A toy drone is switched on by a finger on its canopy, but the switch sits on a circuit board well below. This part links the two.

Heights are from the top of the switch's plunger, on the common axis.
- Plunger: 3.5 mm across, standing 1.5 mm out of a 6 mm square switch. It moves 0.25 mm at 1.6 N.
- Canopy: a round hole of 12 mm. The collar round it ends at +10.8 mm, and the outer skin is at +14.1 mm.
- The part goes on the switch first, and the canopy is then lowered over it.
- It stays in place with the canopy off, and cannot fall out with the canopy on.
- The canopy must never hold the switch down.
- The finger face is nearly flush with the skin.
- Dry use; 200,000 a year.

The part must reach 14 mm down, grip a small plunger and still float in the canopy. It is one round ABS moulding with no undercut.

A hollow stem grips the plunger over 1 mm, with 0.04 mm of interference on the diameter and a flared mouth. A shoulder rests on the plunger's top, so finger force doesn't depend on the grip. The stem's foot stays 0.5 mm above the switch body, or 0.25 mm when pressed.

The head is 11.6 mm across, which leaves 0.2 mm all round in the hole. Its top stands 0.2 mm above the skin. A flange of 13.6 mm cannot pass the hole, so the button is captive. The flange lies 0.4 mm below the collar, so a canopy that sits a little low doesn't press the switch.

Head, skirt and flange are 1 mm thick, to fill and cool evenly. The stem is thicker, 1.3 mm above the shoulder and 1.6 mm where it meets the head, so a faint ring can sink into the finger face. A fine texture on that face of the mould hides it.

The model, in CadQuery:

```python
"""Power button. Its hollow stem is pressed on the switch's plunger, down to a shoulder.

The plunger's top, from which the brief counts heights, is at z = 39.8 here.
"""

import cadquery as cq

WALL = 1.0
PRESS = 0.04
FLIGHT_T = 0.8
FLIGHT_Z = 34
BUTTON_D = 12
BUTTON_Z = 54.1
BUTTON_SEAT = 50.2
SWITCH_TOP = 5
PLUNGER_D, PLUNGER_GRIP = 3.5, 1

r, seat, grip = BUTTON_D / 2 - 0.2, FLIGHT_Z + FLIGHT_T + SWITCH_TOP, (PLUNGER_D - PRESS) / 2
foot, top = seat - PLUNGER_GRIP, BUTTON_Z - WALL
button = (
    cq.Workplane("XZ")
    .polyline([(0, top), (1.3, top), (1.45, seat), (grip, seat), (grip, foot + 0.3), (grip + 0.2, foot),
               (grip + WALL, foot), (grip + WALL + 0.15, top),
               (r - WALL - 0.05, top), (r - WALL, BUTTON_SEAT - WALL), (r + 1, BUTTON_SEAT - WALL),
               (r + 1, BUTTON_SEAT), (r, BUTTON_SEAT), (r - 0.05, BUTTON_Z), (0, BUTTON_Z)])
    .close()
    .revolve(360, (0, 0), (0, 1))
    .faces(">Z").edges().fillet(0.7)
)

result = button
```
